This panel forms the left or right wall of a flared, folding grain tank extension. 400 a year.

Datum: middle of the frame's top inner edge; x along it, y outward, z up.
- The frame edge is 770 mm long. The panel rises from it at 27° to y = 580, where the neighbours' upright rims end at z = 345.5.
- Neighbours meet it on lines from x = ±385, leaning out 20.3° in the sheet. From 6 mm inside these lines, their flaps lie under this panel.
- Two 12 mm studs stand through it at each end, 294 and 590 mm up the line and 30 mm inside it.
- Two hinge brackets, 134 mm wide, are centred at x = ±157; the bolt axis is at y = -29, z = -22.

It turns 184° inward past the neighbours' feet. Wheat puts 1400 N on it, and one person lifts it with under 200 N. Outdoors.

One person has to lift this wall, yet it carries 1400 N, so I want thin, strong sheet stiffened by its own folds: 2 mm S355, laser cut and folded on a press brake with one 3 mm inside radius. At about 12 kg bare it needs some 60 to 70 N at the rim.

The top edge is turned up 50 mm to match the neighbours, then 30 mm inward and 15 mm down, which keeps it from bowing between the corners. The foot steps down 20 mm and ends in a 12 mm lip, which stiffens the hinge line. That foot is only 470 mm wide: it covers both hinge brackets but stops 150 mm short of each mitre, to fold past the neighbours.

The ends run parallel to the seams and stop 1 mm short of the flaps' creases, so the sheet lies flat on the flaps. Each stud gets a slot 15 mm wide and 20 mm long up the seam, so the panel drops on without careful aiming.

The model, in FreeCAD:

```python
"""Side panel."""

from math import asin, atan, cos, degrees, radians, sin, tan

import FreeCAD as App
import Part
from FreeCAD import Vector

SHEET = 2
BEND = 3
FORE_AFT = 1820
CORNER_CUT = 525
SHORT = FORE_AFT / 2 - CORNER_CUT
MITRE = tan(radians(22.5))
SLOPE, RUN = 27, 580
RIM_LEG = 50
RIM_FLANGE = 30
RIM_LIP = 15
FOOT_GAP, FOOT_DROP, FOOT_LIP = 4, 20, 12  # the joggle that stiffens the foot
STRAIGHT_LIP_BACK = 150
SIN, COS, TAN = sin(radians(SLOPE)), cos(radians(SLOPE)), tan(radians(SLOPE))
RISE = RUN * TAN
TOP = RISE + RIM_LEG
SETBACK = tan(radians(90 - SLOPE) / 2)  # of a bend from the slope to upright, for each mm of radius
SLOPED = App.Placement(Vector(0, 0, 0), App.Rotation(Vector(1, 0, 0), SLOPE))  # the sheet's underside, y up the slope
TAPER = COS * MITRE
SEAM = degrees(atan(TAPER))  # a seam's lean in the sheet
CREASE = 2 * asin(SIN * sin(radians(22.5)))  # between neighbouring panels, in radians
CREASE_IN = SHEET / sin(CREASE)  # from the mitre to the crease of the neighbour's flap
SEAM_GAP = 1
STUDS_UP, STUD_IN = (294, 590), 24
STUD_HOLE = 15
STUD_SLOT = 20


def folded(face, t, radius=BEND):
    """Section of a bent sheet: the points run along one face, and the metal lies to their left."""
    along = [(b - a).normalize() for a, b in zip(face, face[1:])]
    left = [Vector(0, -d.z, d.y) for d in along]
    back = [p + (a + b) * (t / (1 + a.dot(b))) for p, a, b in zip(face, left[:1] + left, left + left[-1:])]
    turns = [a.cross(b).x > 0 for a, b in zip(left, left[1:])]
    face_radii = [0] + [radius + t if turn else radius for turn in turns] + [0]
    back_radii = [0] + [radius if turn else radius + t for turn in turns] + [0]

    corners = face + back[::-1]
    radii = face_radii + back_radii[::-1]
    edges = []
    last = corners[-1]
    for before, p, after, r in zip(corners[-1:] + corners, corners, corners[1:] + corners[:1], radii):
        if r == 0:
            edges.append(Part.LineSegment(last, p).toShape())
            last = p
            continue
        u = (before - p).normalize()
        v = (after - p).normalize()
        angle = u.getAngle(v) / 2
        start = p + u * (r / tan(angle))
        middle = p + (u + v).normalize() * (r / sin(angle) - r)
        end = p + v * (r / tan(angle))
        edges.append(Part.LineSegment(last, start).toShape())
        edges.append(Part.Arc(start, middle, end).toShape())
        last = end
    return Part.Face(Part.Wire(edges))


def panel(half, lips):
    """Sloping sheet with a joggled foot and a folded rim; half is taken at the frame's edge."""
    knee = Vector(0, -FOOT_GAP, -FOOT_GAP * TAN)
    heel = knee - Vector(0, 0, FOOT_DROP / COS)
    low = -FOOT_GAP / COS + BEND * SETBACK  # where the flat meets the foot's bend
    high = RUN / COS - (BEND + SHEET) * SETBACK + BEND * COS  # the seam's edge runs on through the knee
    rim = half + high * TAPER
    section = folded(
        [
            heel - Vector(0, COS, SIN) * FOOT_LIP,
            heel,
            knee,
            Vector(0, RUN, RISE),
            Vector(0, RUN, TOP),
            Vector(0, RUN - RIM_FLANGE, TOP),
            Vector(0, RUN - RIM_FLANGE, TOP - RIM_LIP),
        ],
        SHEET,
    )
    outline = [(lips, -RIM_LEG), (rim, -RIM_LEG), (rim, high), (half + SHEET * TAPER, SHEET), (lips, low)]
    wire = Part.makePolygon([Vector(x, y, -FOOT_DROP) for x, y in outline + outline[:1]])
    right = Part.Face(wire).extrude(Vector(0, 0, 2 * FOOT_DROP))
    left = right.mirror(Vector(0, 0, 0), Vector(1, 0, 0))

    section.translate(Vector(-rim, 0, 0))
    sheet = section.extrude(Vector(2 * rim, 0, 0))
    for waste in (right, left):
        waste.Placement = SLOPED
        sheet = sheet.cut(waste)
    return sheet


def slot(x, y):
    """Stud slot through the sheet, long in y."""
    r = STUD_HOLE / 2
    flat = (STUD_SLOT - STUD_HOLE) / 2
    a, b = Vector(x + r, y - flat, 0), Vector(x + r, y + flat, 0)
    c, d = Vector(x - r, y + flat, 0), Vector(x - r, y - flat, 0)
    wire = Part.Wire(
        [
            Part.LineSegment(a, b).toShape(),
            Part.Arc(b, Vector(x, y + flat + r, 0), c).toShape(),
            Part.LineSegment(c, d).toShape(),
            Part.Arc(d, Vector(x, y - flat - r, 0), a).toShape(),
        ]
    )
    return Part.Face(wire).extrude(Vector(0, 0, SHEET))


half = SHORT

result = panel(half - (CREASE_IN + SEAM_GAP) / cos(radians(SEAM)), half - STRAIGHT_LIP_BACK)
for side in (-1, 1):
    studs = Part.makeCompound([slot(-side * (CREASE_IN + STUD_IN), up) for up in STUDS_UP])
    seam = App.Placement(Vector(side * half, 0, 0), App.Rotation(Vector(0, 0, 1), -side * SEAM))
    studs.Placement = SLOPED * seam
    result = result.cut(studs)

Part.show(result)
```
